- Access door for a cabinet's lower bays. Five per machine, 200 a year; two hinge on the left, three on the right.
- Opening: 520 wide, 460 high. The door lies flush in it.
- Two hinges, 75 mm from the opening's top and bottom. Each has two M5 studs, 30 mm apart, 16 mm inside the opening's edge.
- Quarter-turn latch at mid height: its round-ended body, 22 x 70 mm, stands upright, 52 mm inside the other edge.
- On the latch side, stop strips reach 10 mm into the opening; their front is 15 mm behind the cabinet's face.
- Opened daily, sometimes with wet or sticky hands.

With two hands of door to supply, the first aim is one piece for both. I put the hinge holes symmetrically about mid height and centre the latch there, so a door turned end for end hangs on the other side.

It is 1.5 mm DC01 sheet, laser cut, folded and powder coated. At 514 x 454 mm it leaves a 3 mm gap all round. The four edges fold back 15 mm. That stiffens the sheet, and the latch side's return lands on the stop strips just as the door comes flush, with 7 mm of overlap.

The hinge studs pass through four 5.5 mm holes, 13 mm from the door's edge. The latch drops into a 22.3 x 70.3 mm slot, whose straight sides keep it from turning. The door weighs about 3 kg, so two hinges 310 mm apart are plenty.

The model, in CadQuery:

```python
"""Lower door, seen from outside with y up. The origin is the middle of the opening, level with the cabinet's face; the hinges are at +x."""

import math

import cadquery as cq

BOTH = (-1, 1)
CLEAR = {3: 3.4, 4: 4.5, 5: 5.5, 6: 6.6, 8: 9, 10: 11}  # ISO 273, medium
LOWER_H = 460
NARROW = 520  # openings
SHEET, DOOR_GAP = 1.5, 3
DOOR_RETURN = 15
HINGE_IN = 75
HINGE_PIN = 4  # onto the post
HINGE_STUD = 20
HINGE_PITCH = 30
LATCH_CUT = (22.3, 70.3)
LATCH_IN = 52


def sheet_return(base, edge, length, depth, t):
    """A bend of inner radius t and its return, for a face whose outside is at v = 0 and whose edge is at u = edge."""
    u, v = edge - 2 * t, -2 * t  # middle of the bend
    c = math.sqrt(0.5)
    return (
        cq.Workplane(base)
        .moveTo(u, 0)
        .threePointArc((u + 2 * t * c, v + 2 * t * c), (edge, v))
        .lineTo(edge, -depth)
        .lineTo(edge - t, -depth)
        .lineTo(edge - t, v)
        .threePointArc((u + t * c, v + t * c), (u, -t))
        .close()
        .extrude(length / 2, both=True)
    )


def tray(w, h, depth, t):
    """A sheet with four returns; its outside is z = 0 and faces +z."""
    side = sheet_return("XZ", w / 2, h - 4 * t, depth, t)
    end = sheet_return("YZ", h / 2, w - 4 * t, depth, t)
    return (
        cq.Workplane("XY")
        .rect(w - 4 * t, h - 4 * t)
        .extrude(-t)
        .union(side)
        .union(side.mirror("YZ"))
        .union(end)
        .union(end.mirror("XZ"))
    )


stud_x = NARROW / 2 + HINGE_PIN - HINGE_STUD
hinge_y = LOWER_H / 2 - HINGE_IN
studs = [(stud_x, side * hinge_y + s * HINGE_PITCH / 2) for side in BOTH for s in BOTH]

leaf = (
    tray(NARROW - 2 * DOOR_GAP, LOWER_H - 2 * DOOR_GAP, DOOR_RETURN, SHEET)
    .faces(">Z")
    .workplane(origin=(0, 0, 0))
    .pushPoints(studs)
    .hole(CLEAR[5])
    .faces(">Z")
    .workplane(origin=(0, 0, 0))
    .pushPoints([(LATCH_IN - NARROW / 2, 0)])
    .slot2D(LATCH_CUT[1], LATCH_CUT[0], 90)
    .cutBlind(-SHEET)
)

result = leaf
```
